- Base of a cassette for thirteen film frames. It joins two side walls and sits on a saw's lift table or on another cassette.
- Datum: centre of the underside, with y to the rear.
- Table: flat seat between guide blocks, 286 mm wide (x) × 276 mm deep. Clear 15 mm passages at x ±60, y −27.
- Walls: 10 mm thick, full depth, outer faces 286 mm apart, lower ends 3 mm above the datum. Each has M3 threads at x ±138, y 0 and ±124, and an upright groove that drains at x ±136, y 58.7.
- Cassette below: pins at (112, 123) and (−112, −123) enter 3.5 mm. They taper from 7.3 to 7.0 mm, with a 5.8 mm tip.
- The lowest frame lies 13 mm up.
- Load: 180 N under three full cassettes.
- Damp, washed, clean-room use. Keep it light.
- 400 a year.

The plate must be flat, light and rustproof, and 400 a year pays for no die. I mill it from 6061-T6 plate and hard anodise it.

It is 6 mm thick, with a 3 mm deep rebate for each wall and 0.2 mm of play beside it; the countersunk screws do the centring. Under the walls 3 mm remains. The 7.2 mm countersinks take 1.9 mm of that, leave a 1.1 mm land and sink the heads 0.24 mm, clear of the table.

Cut-outs 190 × 71 mm at front and rear make an H and save about 0.4 kg. The four ears that remain carry the wall ends and, on one diagonal, the 7.5 mm stacking holes. These have about 0.3 mm of play on the pins' taper. A 0.8 mm chamfer underneath catches a 5.8 mm tip up to 1.6 mm off centre. A 3.4 mm hole under each wall groove lets wash water out.

CAD program (FreeCAD, mm):

```python
"""Bottom plate."""

from math import acos, sin, tan
import FreeCAD as App
import Part
from FreeCAD import Vector

WIDTH = 286
DEPTH = 276
EDGE = 0.5  # chamfer on the edges of walls and plates
EAR_X, WEB_Y, WEB_R = 95, 67, 5
EAR_CHAMFER, CORNER_CHAMFER = 20, 6
BASE_T, LEDGE_T = 6, 3  # the walls stand in rebates, on the ledges
REBATE_PLAY = 0.2  # beside each wall, which its countersunk screws centre
LOCATOR_D, LOCATOR_X, LOCATOR_Y = 15, 60, -27
STACK_D, STACK_X, STACK_Y = 7.5, 112, 123  # these take the tapered pins of the cassette below, with 0.3 of play
MOUTH = 1.5  # chamfer on top of these holes
LEAD_IN = 0.8  # chamfer under them, where the pins enter
FRAME_D, FRAME_AT = 296, -0.3  # a seated frame's centre: its rear flat stays inside the body
WALL_T = 10
ROOT_SPAN = 278  # frame slots 200: 2 over the frame's flats
SKIN = (WIDTH - ROOT_SPAN) / 2
GROOVE_W, STOP_DEPTH = 3.5, 2  # the groove's rear edge is bevelled: this face stops the frames
STOP_ANGLE = acos((WIDTH - 2 * WALL_T + STOP_DEPTH) / FRAME_D)  # the frame's rim touches the middle of the bevel
STOP_L = STOP_DEPTH / tan(STOP_ANGLE)
STOP_AT = FRAME_AT + FRAME_D / 2 * sin(STOP_ANGLE) - STOP_L / 2
M3_CLEAR = 3.4
M3_SINK = 7.2
SCREW_X, SCREW_PITCH = (WIDTH - WALL_T) / 2, 124
SCREWS = [(s * SCREW_X, k * SCREW_PITCH) for s in (-1, 1) for k in (-1, 0, 1)]
PINS = [(s * STACK_X, s * STACK_Y) for s in (-1, 1)]
LOCATORS = [(s * LOCATOR_X, LOCATOR_Y) for s in (-1, 1)]
DRAINS = [(s * (ROOT_SPAN - WALL_T + SKIN) / 2, STOP_AT - GROOVE_W / 2) for s in (-1, 1)]  # under the walls' grooves


def plate_outline():
    """An H with chamfered ears."""
    quarter = [
        (WIDTH / 2, DEPTH / 2 - CORNER_CHAMFER),
        (WIDTH / 2 - CORNER_CHAMFER, DEPTH / 2),
        (EAR_X + EAR_CHAMFER, DEPTH / 2),
        (EAR_X, DEPTH / 2 - EAR_CHAMFER),
        (EAR_X, WEB_Y),
    ]
    points = []
    for sx, sy, step in ((1, 1, 1), (-1, 1, -1), (-1, -1, 1), (1, -1, -1)):
        points += [Vector(sx * x, sy * y, 0) for x, y in quarter[::step]]
    return Part.Face(Part.makePolygon(points + points[:1]))


plate = plate_outline().extrude(Vector(0, 0, BASE_T))
web_corners = [
    e for e in plate.Edges
    if abs(abs(e.CenterOfMass.x) - EAR_X) + abs(abs(e.CenterOfMass.y) - WEB_Y) < 0.01
]
plate = plate.makeFillet(WEB_R, web_corners)
rims = [e for e in plate.Edges if abs(e.CenterOfMass.z - BASE_T / 2) > BASE_T / 2 - 0.01]
plate = plate.makeChamfer(EDGE, rims)

cuts = []
rebate_w = WALL_T + 2 * REBATE_PLAY
for s in (-1, 1):  # rebates for the walls
    corner = Vector(s * SCREW_X - rebate_w / 2, -DEPTH / 2, LEDGE_T)
    cuts.append(Part.makeBox(rebate_w, DEPTH, BASE_T, corner))
for places, d in ((LOCATORS, LOCATOR_D), (PINS, STACK_D)):
    for x, y in places:
        cuts.append(Part.makeCylinder(d / 2, BASE_T, Vector(x, y, 0)))
        cuts.append(Part.makeCone(d / 2, d / 2 + MOUTH, MOUTH, Vector(x, y, BASE_T - MOUTH)))
        cuts.append(Part.makeCone(d / 2 + LEAD_IN, d / 2, LEAD_IN, Vector(x, y, 0)))
for x, y in DRAINS + SCREWS:
    cuts.append(Part.makeCylinder(M3_CLEAR / 2, BASE_T, Vector(x, y, 0)))
for x, y in SCREWS:  # screws from below
    cuts.append(Part.makeCone(M3_SINK / 2, M3_CLEAR / 2, (M3_SINK - M3_CLEAR) / 2, Vector(x, y, 0)))
for tool in cuts:
    plate = plate.cut(tool)

result = plate
Part.show(result)
```
